This piston drives a gripper's magnet carrier up and down a 32 mm bore at up to 0.6 MPa. Heights are from the lower cushion's top, where its underside lands. That cushion, 22 mm outside and 14.6 mm inside, has its seat floor 2.2 mm lower; metal must stop the piston after 0.2 mm of squeeze. The carrier's 9.95 mm shaft, with an O-ring for a 10 mm bore centred 1.9 mm below its end, ends at 1.5 mm and takes an M5 x 10 socket bolt. The piston carries a second cushion, 2.2 mm high with a 22.7 mm bead 0.5 to 0.7 mm above its back. After 15.7 mm of travel this meets a cover at 23.7 mm, with an 11 mm recess, 2 mm deep, for the bolt's head. It also carries a seal, 32 x 26 x 2 mm, and two half-ring sensor magnets, 31.4 x 26.1 x 2 mm. 2,000 a year, 5 million cycles each.

Travel and cushion leave 23.7 - 15.7 = 8 mm for the piston and its proud cushion, so the height is packed closely: two 2.2 mm grooves and three 1 mm lands make 7.4 mm, and the cushion stands 0.6 mm above.

- It is turned from 6061-T6 bar, light and non-magnetic beside the sensor ring, then anodised. At 31.7 mm across it leaves the bore to the seal.
- The upper cushion snaps into a seat 22 mm across and 1.6 mm deep with a 23.6 mm undercut, 1.2 mm inside the grooves' 26 mm root.
- A hub, 13.6 mm across and 2 mm long, passes the lower cushion and stops 0.2 mm short of its seat's floor: the metal stop.
- The hub's 10 mm socket, 3.5 mm deep, centres the shaft and seals on its O-ring. A 2.2 mm web takes the bolt, whose head rises 0.7 mm into the cover's recess.

CAD program (FreeCAD, mm):

```python
"""Piston. Its underside lies at z = 0, and the hub that takes the magnet carrier's shaft stands below it"""

import FreeCAD as App
import Part
from FreeCAD import Vector

EDGE = 0.3  # chamfer of the hub's end and of the mouth of the damper's seat
LEAD_IN = 0.5  # chamfer of the piston's rims and of the socket's mouth
M5_CLEARANCE, M5_COUNTERBORE = 5.5, 9
BORE = 32  # honed to Ra 0.2, hard anodised, and greased for life
HUB_GAP = 0.2
SOCKET_D, SOCKET_H = 10, 3.5
SEAT_D, SEAT_H, SEAT_UNDERCUT_D, SEAT_UNDERCUT_H = 22, 1.6, 23.6, 0.8  # a damper's seat
DAMPER_H = 2.2
PISTON_D, PISTON_LAND, PISTON_WEB = BORE - 0.3, 1, 2.2
HUB_D, HUB_H = 13.6, DAMPER_H - HUB_GAP  # reaches down through the lower damper
GROOVE_ROOT_D = 26  # of both grooves
SENSOR_H = 2
SENSOR_GROOVE_W = SENSOR_H + 0.2
SEAL_W = 2
SEAL_GROOVE_W = SEAL_W + 0.2
SENSOR_GROOVE_Z = PISTON_LAND  # lower flank of each groove
SEAL_GROOVE_Z = SENSOR_GROOVE_Z + SENSOR_GROOVE_W + PISTON_LAND
PISTON_H = SEAL_GROOVE_Z + SEAL_GROOVE_W + PISTON_LAND
BOLT_SEAT_Z = SOCKET_H - HUB_H + PISTON_WEB


def cylinder(d, z, height):
    """Cylinder on the piston's axis whose lower face lies at z."""
    return Part.makeCylinder(d / 2, height, Vector(0, 0, z))


def ring(inner_d, outer_d, z, height):
    """A ring or a groove whose lower face lies at z."""
    return cylinder(outer_d, z, height).cut(cylinder(inner_d, z, height))


def damper_seat(top):
    """A damper's seat in the face at z = top: a lead-in, a lip and the undercut behind it."""
    floor = top - SEAT_H
    lead_in = Part.makeCone(SEAT_D / 2, SEAT_D / 2 + EDGE, EDGE, Vector(0, 0, top - EDGE))
    lip = cylinder(SEAT_D, floor, SEAT_H)
    undercut = cylinder(SEAT_UNDERCUT_D, floor, SEAT_UNDERCUT_H)
    return lip.multiFuse([lead_in, undercut]).removeSplitter()


piston = cylinder(PISTON_D, 0, PISTON_H)
piston = piston.makeChamfer(LEAD_IN, [e for e in piston.Edges if isinstance(e.Curve, Part.Circle)])
piston = piston.cut(ring(GROOVE_ROOT_D, BORE, SENSOR_GROOVE_Z, SENSOR_GROOVE_W))
piston = piston.cut(ring(GROOVE_ROOT_D, BORE, SEAL_GROOVE_Z, SEAL_GROOVE_W))
piston = piston.cut(damper_seat(PISTON_H))

hub = cylinder(HUB_D, -HUB_H, HUB_H)
hub = hub.makeChamfer(EDGE, [e for e in hub.Edges if abs(e.CenterOfMass.z + HUB_H) < 1e-6])
piston = piston.fuse(hub).removeSplitter()

piston = piston.cut(cylinder(M5_CLEARANCE, -HUB_H, HUB_H + PISTON_H))
piston = piston.cut(cylinder(M5_COUNTERBORE, BOLT_SEAT_Z, PISTON_H - BOLT_SEAT_Z))
piston = piston.cut(cylinder(SOCKET_D, -HUB_H, SOCKET_H)).removeSplitter()
socket_mouth = [e for e in piston.Edges
                if isinstance(e.Curve, Part.Circle)
                and abs(e.CenterOfMass.z + HUB_H) < 1e-6
                and abs(e.Curve.Radius - SOCKET_D / 2) < 1e-6]
piston = piston.makeChamfer(LEAD_IN, socket_mouth)

result = piston
Part.show(result)
```
